Under a switch's hinged cover, the driver turns with the outside handle and swings a bail in the box. It must leave the bail when the cover lifts. The origin is on the handle's axis at the cover plate's underside. Seen from outside, x points right and y away from the hinge.
- It slides on the plate, turning 30° each way, anticlockwise to ON.
- Handle: M5 screws at x = ±15 mm at mid-throw, and a 4 mm rivet on the axis.
- Bail: an 18 x 3 mm bar along x, with its outer face 33 mm from its own axis. That axis lies at y = -7.5 mm, 47.5 mm down, and the bar tilts 32° each way from upright.
- Stops: 6 mm studs 35 mm from the handle's axis, at 210° (ON) and 265° (OFF), anticlockwise from x.
- Torque reaches 21.5 N·m.
- If handle and bail disagree, the cover mustn't shut.
- Greased; 1,500 a year.

A fork that points down can leave the bail with the cover and find it again. Plate and fork are one piece of 3 mm S355, laser-cut, bent once and zinc-plated.

- **Fork radius:** the bar's middle moves 31.5 x sin 32° = 16.7 mm each way. A fork 34.5 mm out moves 34.5 x sin 30° = 17.3 mm, so the two keep together. Its slot is set 8.7 mm toward the hinge to centre that travel on the bail.
- **Slot:** 23 mm wide. Turned 30°, it leaves 23 cos 30° - 3 sin 30° = 18.4 mm for a tilted bar that takes up 16.9. The mouth flares to 29 mm to find the bail.
- **Width:** at 76 mm, a tine lands on the bar if handle and bail are at opposite ends, and holds the cover up.
- **Stops:** two 12 mm lobes meet the studs. 21.5 N·m puts 614 N on one, 12.2 mm from its root: 614 x 12.2 / 72 mm³ = 104 MPa.

CAD program (CadQuery, mm):

```python
"""Driver."""

from math import cos, radians
import cadquery as cq

THICK = 3
M5_CLEAR = 5.5
PIVOT_Y, THROW = 212, 60
TIE_R = 15
FORK_R, FORK_GAP, FORK_W, FORK_H = 36, 23, 76, 32
STUD_D = 6
STOP_R = 35
STOP_ANGLES = (210, 265)
HEAD_Y = 229.5
BAIL_Y = HEAD_Y - 25


def patch(plane, x0, y0, x1, y1, depth, r=0):
    """A plate between two corners."""
    plate = plane.moveTo((x0 + x1) / 2, (y0 + y1) / 2).rect(abs(x1 - x0), abs(y1 - y0)).extrude(depth)
    if r:
        plate = plate.edges(cq.selectors.ParallelDirSelector(plane.plane.zDir)).fillet(r)
    return plate


g, middle = FORK_GAP / 2, (BAIL_Y - PIVOT_Y) / cos(radians(THROW / 2))
flat = cq.Workplane("XY")

driver = flat.circle(TIE_R + 8).extrude(-THICK)
driver = driver.union(
    flat.polyline([(0, -15), (20, -30), (25, middle - FORK_W / 2), (25, middle + FORK_W / 2), (0, 15)])
    .close()
    .extrude(-THICK)
)
for way, angle in zip((-1, 1), STOP_ANGLES):  # lobes that meet the stop studs
    lobe = patch(flat, 0, way * STUD_D / 2, STOP_R + 4, way * 15, -THICK, 2)
    driver = driver.union(lobe.rotate((0, 0, 0), (0, 0, 1), angle + way * THROW / 2))
driver = (
    driver.cut(flat.pushPoints([(TIE_R, 0), (-TIE_R, 0)]).circle(M5_CLEAR / 2).extrude(-THICK))
    .cut(flat.circle(2.05).extrude(-THICK))
    .cut(patch(flat, 25, -FORK_W, FORK_R, FORK_W, -THICK))
)

# so wide that the cover won't shut if handle and bail disagree
flange = (
    cq.Workplane("XZ", origin=(0, middle, 0))
    .moveTo(25, 0)
    .lineTo(FORK_R - 2 * THICK, 0)
    .tangentArcPoint((2 * THICK, -2 * THICK), relative=True)
    .lineTo(FORK_R, -FORK_H)
    .lineTo(FORK_R - THICK, -FORK_H)
    .lineTo(FORK_R - THICK, -2 * THICK)
    .tangentArcPoint((-THICK, THICK), relative=True)
    .lineTo(25, -THICK)
    .close()
    .extrude(FORK_W / 2, both=True)
)
driver = driver.union(flange)

# the fork, flared to find the bail
fork = cq.Workplane("YZ", origin=(FORK_R, middle, 0))
driver = driver.cut(patch(fork, -g, -2 * FORK_H, g, -12, -THICK, 1)).cut(
    fork.polyline([(-g - 3, -FORK_H), (g + 3, -FORK_H), (g, 4 - FORK_H), (-g, 4 - FORK_H)])
    .close()
    .extrude(-THICK)
)

result = driver
```
